A mouth gag has two hinged arms, and this part locks them at the chosen opening. It is fixed to the upper arm and passes through a slot in the lower one, 2.6 mm wide and open from 17 to 37 mm from the hinge axis.

The angle between the handles runs from 0 to 47.5°. A sprung pawl on the lower arm meets the part from the rear, about 27 mm from the hinge and 21° outward of the lower handle line. The pawl must click over as the handles close and hold 330 N when they try to part. One step may be 3.9° at most.

In the upper arm there is a pocket 2.1 mm wide, bounded by two 6 mm radii centred 21.4 and 25.4 mm back and 0.5 mm outward. The arm's inner face lies 2.8 mm outward there. Expect steam at 134 °C, and 3,000 pieces a year.

The part has to follow the hinge, so it is an arc about the hinge axis, 27.6 mm in outer radius and 8.2 mm wide. At 2 mm thick it clears the slot by 0.3 mm a side, which allows for lean and warp.

Saw teeth on the convex edge stand 2.8° apart, finer than the 3.9° allowed. The holding flank is 12° off the radius; the other is 52° off, so it lifts the pawl as the handles close. The gaps are 0.63 mm deep with 0.15 mm root radii. There are 28 of them, so the toothed edge runs past both ends of the travel.

With the handles wide apart, 330 N acts about 25 mm from the root and bends the arc to roughly 380 MPa. Hardened 420 stainless carries that and resists wear at the teeth.

A flat part suits laser cutting, with all teeth broached in one stroke. The root fills the pocket with 0.05 mm a side for braze, and its shoulders are rounded at 1.1 mm.

The model, in CadQuery:

```python
"""Rack."""

from math import cos, radians, sin
import cadquery as cq

HANDLE_ANGLE, JAW_ANGLE = 13, 10  # each handle and each jaw, off the centre line
INNER_GAP = 0.6  # the inner faces pass the hinge axis at this distance
SEAT_X, SEAT_Z, SEAT_SLOPE, SEAT_LENGTH = 56.5, 2.3, 3, 19  # straight part of the bowed inner face
RACK_R, RACK_WIDTH, RACK_SWEEP, RACK_THICK = 27.6, 8.2, 77, 2
TEETH, TOOTH_STEP, STEEP_FLANK, SLOPING_FLANK = 28, 2.8, 12, 52  # saw teeth; flanks in degrees off the radius
TOOTH_DEPTH, ROOT_R = 0.75, 0.15  # to where the flanks would meet
ENGAGED_GAP = 16  # counted from 0 at the rack's root
POCKET_SAW_D = 12
POCKET_AT = (23.4, 0.5)
POCKET_RUN = 4
ROOT_PLAY, SHOULDER_R = 0.1, 1.1
NOSE_ANGLE = -21
SPREAD = HANDLE_ANGLE + JAW_ANGLE
FIRST_GAP = NOSE_ANGLE - 2 * HANDLE_ANGLE + ENGAGED_GAP * TOOTH_STEP


def polar(radius, angle):
    return cq.Vector(radius * cos(radians(angle)), radius * sin(radians(angle)))


def inner_side():
    """All that lies beyond an arm's inner face, between the knuckle and the end of the seat."""
    seat, along = cq.Vector(SEAT_X, SEAT_Z), polar(SEAT_LENGTH / 2, -SEAT_SLOPE)
    knuckle = polar(INNER_GAP, 90 - SPREAD)
    rear, front = seat + along, seat - along
    return (
        cq.Workplane("XZ")
        .moveTo(rear.x, rear.y)
        .lineTo(front.x, front.y)
        .tangentArcPoint((knuckle.x, knuckle.y), relative=False)
        .lineTo(knuckle.x, -40)
        .lineTo(rear.x, -40)
        .close()
        .extrude(RACK_THICK, both=True)
    )


def rack_blank():
    """The rack before its teeth are cut: an arc with a round tip and a root that fills the pocket."""
    inner_r, middle_r = RACK_R - RACK_WIDTH, RACK_R - RACK_WIDTH / 2
    start, middle = polar(RACK_R, 20), (20 - RACK_SWEEP) / 2
    tip = polar(middle_r, -RACK_SWEEP) + polar(RACK_WIDTH / 2, -RACK_SWEEP - 90)
    beyond = inner_side()
    arc = (
        cq.Workplane("XZ")
        .moveTo(start.x, start.y)
        .threePointArc(polar(RACK_R, middle), polar(RACK_R, -RACK_SWEEP))
        .threePointArc(tip, polar(inner_r, -RACK_SWEEP))
        .threePointArc(polar(inner_r, middle), polar(inner_r, 20))
        .close()
        .extrude(RACK_THICK / 2, both=True)
        .intersect(beyond)
    )
    saw_d = POCKET_SAW_D - 2 * ROOT_PLAY
    root = (
        cq.Workplane("XZ")
        .center(*POCKET_AT)
        .slot2D(POCKET_RUN + saw_d, saw_d)
        .extrude(RACK_THICK / 2, both=True)
        .cut(beyond)
    )
    # the shoulders are where the arc's two sides meet the inner face
    shoulders = cq.selectors.BoxSelector((inner_r - 1, -1, 2), (RACK_R + 1, 1, 4))
    return arc.union(root).edges("|Y").edges(shoulders).fillet(SHOULDER_R)


def tooth_gap():
    root = cq.Vector(RACK_R - TOOTH_DEPTH, 0)
    steep = root + polar(1.2 * TOOTH_DEPTH, -STEEP_FLANK)
    sloping = root + polar(1.8 * TOOTH_DEPTH, SLOPING_FLANK)
    gap = cq.Sketch().polygon([root, steep, sloping, root]).vertices("<X").fillet(ROOT_R)
    return cq.Workplane("XZ").placeSketch(gap).extrude(RACK_THICK, both=True)


result = rack_blank()
gap = tooth_gap()
for n in range(TEETH):
    result = result.cut(gap.rotate((0, 0, 0), (0, -1, 0), FIRST_GAP - n * TOOTH_STEP))
```
